A drone's arms fold down from a hub made of two flat plates, 54 mm apart. This part joins the plates and carries one arm's hinge pin. Datum: x outward from the hub's centre, y from the arm's centre line, z up from the lower plate.

- Hinge pin: 4 mm, along y, at x 166.4, z 9.3; 40.5 mm between its head and clip.
- The arm's lug on the pin is 27.7 mm wide and centred. Above z 23 the arm's root, 35.4 wide, reaches in to x 163.8.
- M3 screws through both plates at x 150, y ±17; two more from below at x 144, y ±6.35.
- 2 mm dowels in both plates at x 156.5, y ±17, and in the upper one also at x 143.5, y ±17.
- Wires run inward along the centre line between z 19 and 38.
- At full thrust the pin pulls outward with 450 N and up with 50 N.
- Outdoor use, folded by hand; 12,000 a year.

Two cheeks, a back and a constant gap make a channel, so I start from a 6061-T6 extrusion cut to 54 mm. At 12,000 a year that saves milling the gap from solid. The cheeks stand 28 mm apart, which leaves the lug 0.3 mm in all. Extrusion alone can't hold that: a gap this wide varies by about ±0.5 mm, and at 27.5 mm the lug would jam. So the gap is extruded 27 mm wide, and the cheeks' inner faces are milled to 28 mm, +0.1/0.

Each cheek is 6 mm thick, enough for the M3 threads and dowels in its end faces. The pin's 450 N bears on 2 x 6 x 4 mm, about 9 MPa, so plain reamed holes will do for a hinge moved by hand. Both are reamed in line.

The back is cut down to 15 mm high. That part takes the two extra screws from below, and the wires pass over it. The cheeks reach x 172 only around the pin; above z 23 they stop at x 163, clear of the arm's root. A window in each cheek takes out metal between the upper and lower threads.

The model, in CadQuery:

```python
"""Hinge bracket."""

import cadquery as cq

TAP_DEPTH = 9
DECK_Z = 497
HUB_GAP = 54
ARM_ROOT = (170, 531)
DIHEDRAL = 8
HINGE = (-7, -24)
HINGE_D = 4
BRACKET_BACK, BRACKET_FRONT, BRACKET_EAR, BRACKET_W, CHEEK_T, WEB_H = 141, 163, 172, 40, 6, 15
BRACKET_HOLES = [(150, -17), (150, 17)]
BRACKET_DOWELS = [(x, y) for x in (156.5, 143.5) for y in (-17, 17)]
DOWEL_SEAT = 1.99
DOWEL_L = 6
HANGER_HOLES = [(144, -6.35), (144, 6.35)]

ARM = cq.Location((ARM_ROOT[0], 0, ARM_ROOT[1]), (0, 1, 0), -DIHEDRAL)
HINGE_R, _, HINGE_Z = (ARM * cq.Location((HINGE[0], 0, HINGE[1]))).toTuple()[0]


def block(x0, x1, y0, y1, z0, z1):
    """A block from z0 to z1."""
    return cq.Workplane("XY", origin=(x0, y0, z0)).box(x1 - x0, y1 - y0, z1 - z0, centered=False)


def rod(d, z0, z1, places):
    """Round rods from z0 to z1, d across."""
    return cq.Workplane("XY", origin=(0, 0, z0)).pushPoints(places).circle(d / 2).extrude(z1 - z0)


def bracket_section():
    half, inner = BRACKET_W / 2, BRACKET_W / 2 - CHEEK_T
    side = [(BRACKET_BACK, -half), (BRACKET_EAR, -half), (BRACKET_EAR, -inner - 1), (BRACKET_EAR - 1, -inner), (BRACKET_BACK + CHEEK_T, -inner)]
    return side + [(x, -y) for x, y in side[::-1]]


front = (
    cq.Workplane("XZ")
    .polyline([(BRACKET_EAR + 3, 11), (BRACKET_EAR + 3, HUB_GAP), (BRACKET_FRONT, HUB_GAP), (BRACKET_FRONT, 23)])
    .close()
    .extrude(BRACKET_W, both=True)
)
window = (
    block(BRACKET_BACK + 7, BRACKET_FRONT - 5, -BRACKET_W, BRACKET_W, WEB_H + 1, HUB_GAP - 12)
    .edges("|Y")
    .fillet(3.5)
)
hinge = (
    cq.Workplane("XZ")
    .center(HINGE_R, HINGE_Z - DECK_Z)
    .circle(HINGE_D / 2)
    .extrude(BRACKET_W, both=True)
)

result = (
    cq.Workplane("XY")
    .polyline(bracket_section())
    .close()
    .extrude(HUB_GAP)
    .cut(front)
    .cut(window)
    .cut(block(BRACKET_BACK, BRACKET_FRONT, CHEEK_T - BRACKET_W / 2, BRACKET_W / 2 - CHEEK_T, WEB_H, HUB_GAP))  # way for the harness
    .cut(hinge)
    .cut(rod(3, 0, TAP_DEPTH, BRACKET_HOLES + HANGER_HOLES))
    .cut(rod(3, HUB_GAP, HUB_GAP - TAP_DEPTH, BRACKET_HOLES))
    .cut(rod(DOWEL_SEAT, 0, DOWEL_L, BRACKET_DOWELS[:2]))
    .cut(rod(DOWEL_SEAT, HUB_GAP, HUB_GAP - DOWEL_L, BRACKET_DOWELS))
)
```
